A glowing blue line across the front of a hospital robot tells people that it is active. Design the piece that carries the light from the LEDs to the front. 40 a year, indoors, wiped daily with disinfectant.

Datum: robot's middle, y rearward, z up from the floor; mm.
- Below: a cover's top edge at z 323, wall 3 thick, front at y −338, bowed to a radius of 936. The piece is fixed to it over x ±125.
- Above: a white shoulder with its underside at z 333.5, front at y −365.5, bowed to 885.5 about x 0, y 520.
- Sides: the shoulder's ears begin at x ±257.
- A blue LED strip, 8 high and 2 thick, must sit behind the cover's wall, out of sight.
- A bumper pressed fully home reaches y −377; the light must stay behind that.

The LEDs sit behind the cover's wall at y −335 and the light has to show in front of the shoulder at −365.5, so the piece is a light guide as much as a lens. Blue opal acrylic would even out the separate LEDs but starve the line: an opal that passes half the light at 3 mm passes 1/13 of it, or 8%, through 36 mm, and more leaks out above and below. So the piece is cut from clear acrylic, in which the light of each blue LED spreads some 30 mm to either side on the way, and its front edge is sanded matt to glow evenly.

Seen from above it is a plain arc, so it can be laser-cut flat from 10 mm sheet with no forming and no mould. At its nominal thickness the sheet fills the 10.5 mm slot and leaves a 0.5 mm seam. Cast 10 mm sheet may be 1.4 mm thicker or thinner, though, and too thick a piece won't go in: measure the sheet before cutting, and use only 9.7 to 10.3 mm.

The laser leaves stress in the cut edges, and a disinfectant with alcohol would craze them. After sanding, each piece must be annealed for 4 hours at 80 °C and cooled slowly, before the strip is bonded on. The program's notes give the clear acrylic, the matt front edge, the sheet's thickness limits and the annealing. It models the light guide alone, at its nominal thickness, as the blue LED strip is a bought part of its own.

The front edge has a radius of 890 about the shoulder's own centre, so it stands an even 4.5 mm proud all along, and at y −370 it is 7 mm behind the pressed bumper. A depth of 36 puts the rear edge at −334, just behind the wall, where the strip is bonded on. The ends are cut at x ±256, 1 mm short of the ears, and the upright corners are rounded to 3 mm for the cleaner's cloth.

CAD program (build123d, mm):

```python
"""Front light, laser-cut from clear cast acrylic.

Sand the front edge matt, then anneal for 4 hours at 80 °C and cool slowly; only then bond the LED strip on.
"""

from build123d import *

BAND_FRONT_TOP = 323
LIGHT_T = 10  # nominal; use only sheet that measures 9.7 to 10.3
FRONT_LIGHT = (256, -370, 890, 36)  # half width, front, bow, depth
CUT, KEEP = Mode.SUBTRACT, Mode.INTERSECT


def front_arc(outer, inner, half, z, height):
    _, nose, bow, _ = FRONT_LIGHT
    with BuildPart() as arc:
        with BuildSketch(Plane.XY.offset(z)):
            with Locations((0, nose + bow)):
                Circle(bow - outer)
                Circle(bow - inner, mode=CUT)
            with Locations((0, nose)):
                Rectangle(2 * half, bow, mode=KEEP)
        extrude(amount=height)
    return arc.part


with BuildPart() as light:
    add(front_arc(0, FRONT_LIGHT[3], FRONT_LIGHT[0], BAND_FRONT_TOP, LIGHT_T))
    fillet(light.edges().filter_by(Axis.Z), 3)

result = light.part
```
